The far side of a robot's lower arm swings on this fixed shaft, while a reducer on the near side locates the arm sideways. Distances run inward from the outer face of the frame's cheek. The cheek has a ground 70 mm bore, 46 mm long, and four M8 threads on a 92 mm circle. The arm's spherical roller bearing has a 60 mm bore and lies from 60 to 94 mm; it must be free to shift along the shaft. The radial load is about 20 kN and swings through 145°. The shaft goes in from outside after the arm is in place, and must come out again for service. Yearly need: 1,500.

Two diameters do the work, and both are ground in one holding so that they run true to each other. The 69.98 mm seat enters the cheek by hand with 0.02 mm of play. The 59.97 mm journal lets the bearing slide, so it does not fight the reducer over the arm's position. The journal ends 2 mm past the bearing.

Bending is light. The load acts 26 mm beyond the step, so 20 kN × 26 mm / 21,200 mm³ = 25 MPa. The bearing's bore sets the diameter, not strength. Tempered 42CrMo4 bar gives the journal a hard enough surface without a separate hardening step.

A 112 mm flange, 8 mm thick, takes the four M8 and stops the shaft at depth. An M16 thread in its outer end takes a puller.

CAD program (build123d, mm):

```python
"""Support shaft. The cheek's outer face is z = 0 and z points outward, so the brief's inward distances are negative here."""

import math
from collections import namedtuple
from build123d import *

far = lambda x, y, z: Plane((x, y, z), (1, 0, 0), (0, 1, 0)).location
lift = lambda z: Pos(0, 0, z)
polar = lambda r, angle: (r * math.cos(math.radians(angle)), r * math.sin(math.radians(angle)))
circle_of = lambda at, d, count, first=0: [at * Pos(*polar(d / 2, first + 360 * k / count)) for k in range(count)]
Bore = namedtuple("Bore", "at d depth inner cored lead keep fine", defaults=(0, False, 0, 0, False))  # inner: no metal inside it; keep: a spigot that stays; fine: bored to IT6
Flat = namedtuple("Flat", "at corners high cutter")  # a milled face, with the cutter's radius in its corners
Hole = namedtuple("Hole", "at d depth size pitch thread reamed fixture point spot", defaults=(0, 0, 0, False, False, 0, False))  # point: the depth of the drill's cone, where it is drawn; spot: a flat floor
Undercut = namedtuple("Undercut", "at d depth")  # a groove in the wall of a bore, or a recess behind it
Screws = namedtuple("Screws", "size length grip seats")  # socket cap screws; the seats lie under their heads
Ring = namedtuple("Ring", "bore outer width")
LEAD_IN = 0.8
SLIP = 0.06
CLOSE = 0.02
PITCH = {3: 0.5, 4: 0.7, 5: 0.8, 6: 1, 8: 1.25, 10: 1.5, 12: 1.75, 16: 2, 24: 3}
CLEARANCE = {3: 3.4, 4: 4.5, 5: 5.5, 6: 6.6, 8: 9, 10: 11, 12: 13.5, 16: 17.5}
REAMING, REAMER_SHORT = 0.3, 0.6  # stock on the diameter, and how far a reamer stops short of the drill
SHOULDER_X = -320
SHOULDER_Z = 780
WORLD = Location()
SUPPORT_BEARING = Ring(60, 110, 34)
FAR_CHEEK_Y = (230, 270)
ARM_FAR_Y = 224
SUPPORT_D = 70
SUPPORT_SUNK = 8
SUPPORT_AT = far(SHOULDER_X, FAR_CHEEK_Y[1] + 6, SHOULDER_Z)
SUPPORT_SCREWS = Screws(8, 20, 8, circle_of(lift(8), 92, 4, 45))


def winding(corners):
    """1 if the corners run anticlockwise, else -1."""
    return 1 if sum(a[0] * b[1] - a[1] * b[0] for a, b in zip(corners, corners[1:] + corners[:1])) > 0 else -1


def outline(plane, corners):
    """A sketch through corners (u, v) or (u, v, radius)."""
    with BuildSketch(plane) as sketch:
        Polygon(*[corner[:2] for corner in corners[::winding(corners)]], align=None)
        for u, v, *radius in corners:
            if radius and radius[0]:
                fillet(sketch.vertices().sort_by_distance((u, v, 0))[0], radius[0])
    return sketch.sketch


def pad(at, corners, height, draft=0, edge=0):
    """An outline raised from a place, with draft and a rounded top edge."""
    with BuildPart() as part:
        extrude(outline(Plane.XY, corners), height, taper=draft)
        if edge:
            fillet(part.faces().sort_by(Axis.Z)[-1].edges(), edge)
    return at * part.part


def turned(profile, at=WORLD):
    """A profile of (radius, height) or (radius, height, fillet), revolved about the place's z."""
    with BuildPart() as part:
        revolve(outline(Plane.XZ, profile), Axis.Z)
    return at * part.part


def disc(at, d, low, high):
    return at * lift(low) * Solid.make_cylinder(d / 2, high - low)


def tap(at, size, thread, pitch=None):
    pitch = pitch or PITCH[size]
    return Hole(at, round(size - pitch + 0.01, 1), thread + 2 * pitch, size, pitch, thread)


def cleared(screws):
    return [Hole(at, CLEARANCE[screws.size], screws.grip + 0.5) for at in screws.seats]


def removed(cut):
    """The metal that one feature takes away."""
    if isinstance(cut, Flat):
        c = cut.corners
        return pad(cut.at, [(*here, cut.cutter / 2 * (winding([before, here, after]) == winding(c))) for before, here, after in zip(c[-1:] + c, c, c[1:] + c[:1])], cut.high + 0.5)
    if isinstance(cut, Undercut):
        return disc(cut.at, cut.d, -cut.depth, 0)
    r = cut.d / 2
    if isinstance(cut, Hole):
        mouth = [(cut.size / 2, 0), (cut.size / 2, -cut.thread), (r, -cut.thread)] if cut.size else [(r, 0)]
        floor = [(r - REAMING / 2, -cut.depth), (r - REAMING / 2, -cut.depth - REAMER_SHORT)] if cut.point and cut.reamed else []
        return turned([(0, 0), *mouth, (r, -cut.depth), *floor, (0, -cut.depth - cut.point)], cut.at)
    mouth = [(r + cut.lead, 0), (r, -cut.lead)] if cut.lead else [(r, 0)]
    return turned([(cut.keep / 2, 0), *mouth, (r, -cut.depth), (cut.keep / 2, -cut.depth)], cut.at)


def machine(cuts):
    """Takes the features out of the piece that is being built: faces first, then bores, then holes."""
    for kind in (Flat, Bore, Undercut, Hole):
        if solids := [removed(cut) for cut in cuts if isinstance(cut, kind)]:
            add(solids, mode=Mode.SUBTRACT)


def pin_profile(*steps):
    """A solid pin of (diameter, from, to) steps, with a lead-in at each end; a cone joins steps that stand apart."""
    points = list(dict.fromkeys((d / 2, z) for d, low, high in steps for z in (low, high)))
    (r0, z0), (r1, z1) = points[0], points[-1]
    return [(0, z0), (r0 - LEAD_IN, z0), (r0, z0 + LEAD_IN), *points[1:-1], (r1, z1 - LEAD_IN), (r1 - LEAD_IN, z1), (0, z1)]


SUPPORT_SHOULDER = ARM_FAR_Y + 1 - SUPPORT_AT.position.Y  # the bearing slides on the shaft, since the reducer locates the arm
SUPPORT_PROFILE = pin_profile((SUPPORT_BEARING.bore - SLIP / 2, SUPPORT_SHOULDER - SUPPORT_SUNK - SUPPORT_BEARING.width - 3, SUPPORT_SHOULDER), (SUPPORT_D - 2, SUPPORT_SHOULDER, SUPPORT_SHOULDER),
                              (SUPPORT_D - CLOSE, SUPPORT_SHOULDER + 3, 0), (112, 0, SUPPORT_SCREWS.grip))
SUPPORT_CUTS = [*cleared(SUPPORT_SCREWS), tap(lift(SUPPORT_SCREWS.grip), 16, 28)]  # the thread is for a puller
profile = SUPPORT_PROFILE
cuts = SUPPORT_CUTS

with BuildPart() as piece:
    revolve(outline(Plane.XZ, profile), Axis.Z)
    machine(cuts)

result = piece.part
```
